A manipulator's lifting winch sits in a steel head between two upright side plates. A shelf across the head supports the winch's torque arm. Positions are x forward and y across, from the column's axis.

- The side plates are 20 mm thick with inner faces 220 mm apart. Their rear edges are at x = -125.
- A load cell with an M12 stud stands on top at (-130, 66) and presses down with up to 10 kN.
- Two buffers with M10 studs hang below at (-40, ±75). The boom can push each up with 14 kN.
- A sheet cover closes the rear. It is 256 mm wide inside, its back is at x = -243, and it must fasten to the shelf's sides.
- Two motor plugs, up to 27 mm across, hang at (-217, ±18) and are pulled off downward.
- A 5 mm lead passes down at (-217, 75).
- 40 a year.

The shelf is a flat plate with holes, so it is laser-cut from 12 mm S355 and welded between the side plates. At the buffers, 14 kN acting 35 mm from a side plate bends the shelf by 490 N m, which is 204 N/mm² over a 100 mm strip. The load cell sets the thickness: it stands 5 mm behind the side plates' rear edges, so only about the last 50 mm of the nearer plate holds the shelf against it. Its 10 kN, 44 mm from that plate and 176 mm from the other, bends the shelf by 352 N m, which is about 293 N/mm² over those 50 mm. S355 yields at 355 N/mm², so 12 mm holds, but with only a fifth in hand.

Behind the side plates it widens from 220 to 256 mm and fills the cover. Two M5 holes tapped into each side edge take the cover's screws, and 12 mm leaves 3.5 mm of metal on either side of each thread.

Load cell and buffers screw straight into tapped holes. A notch 92 mm wide and 46 mm deep, open to the rear, lets both motor plugs through with at least 7 mm round them. The lead has a 20 mm hole for a grommet.

CAD program (CadQuery, mm):

```python
"""Head shelf."""

import math
import cadquery as cq

HEAD_IN = 110
HEAD_T = 20
HEAD_BACK = -125
SHELF_TOP, SHELF_T, SHELF_FRONT, COVER_BACK = 303, 12, -10, -245
SHEET = 2
CELL_X, CELL_Y = -130, 66
PLUG_X = -217
PLUG_NOTCH = (-196, 46)
WAY_D, SHELF_WAY = 20, (PLUG_X, 75)  # the load cell's lead passes the shelf
LIFT_BUFFER = (50, 20, 10)  # across, high, stud
SHELF_BUFFER_X = -40
FLAG_Y = 75
PITCH = {5: 0.8}

HEAD_OUT = HEAD_IN + HEAD_T
CELL_SCREW_D = 12
COVER_SCREW_D, COVER_SCREW_LENGTH = 5, 12
COVER_SCREW_X = (-220, -145)


def tap(d, length, grip, surface):
    """Cutter for a blind tapped hole down -Y from the surface, with the tap drill running on below."""
    pitch = PITCH[d]
    deep = math.ceil(length - grip + 2 * pitch)
    core, run_on = round(d - pitch + 0.01, 1) / 2, math.ceil(2 * pitch)
    shoulder = surface - deep
    return (
        cq.Workplane("XY")
        .polyline([
            (0, surface + 0.5),
            (d / 2, surface + 0.5),
            (d / 2, shoulder),
            (core, shoulder),
            (core, shoulder - run_on),
            (0, shoulder - run_on - 0.6 * core),
        ])
        .close()
        .revolve(360, (0, 0, 0), (0, 1, 0))
    )


back, wide, step = COVER_BACK + SHEET + 1, HEAD_OUT - SHEET, HEAD_BACK - 1
half = [(SHELF_FRONT, HEAD_IN), (step, HEAD_IN), (step, wide), (back, wide), (back, PLUG_NOTCH[1]), PLUG_NOTCH]

part = (
    cq.Workplane("XY", origin=(0, 0, SHELF_TOP))
    .polyline(half + [(x, -y) for x, y in reversed(half)])
    .close()
    .extrude(-SHELF_T)
)
part = part.edges("|Z").edges(">>X[1]").fillet(10)
part = part.edges("|Z").edges("<X").fillet(4)

part = (
    part.faces(">Z")
    .workplane(origin=(0, 0, SHELF_TOP))
    .pushPoints([(CELL_X, CELL_Y)])
    .hole(CELL_SCREW_D)
    .pushPoints([(SHELF_BUFFER_X, -FLAG_Y), (SHELF_BUFFER_X, FLAG_Y)])
    .hole(LIFT_BUFFER[2])
    .pushPoints([SHELF_WAY])
    .hole(WAY_D)
)

cover_tap = tap(COVER_SCREW_D, COVER_SCREW_LENGTH, SHEET, wide)
for x in COVER_SCREW_X:
    cutter = cover_tap.translate((x, 0, SHELF_TOP - SHELF_T / 2))
    part = part.cut(cutter).cut(cutter.mirror("XZ"))

result = part
```
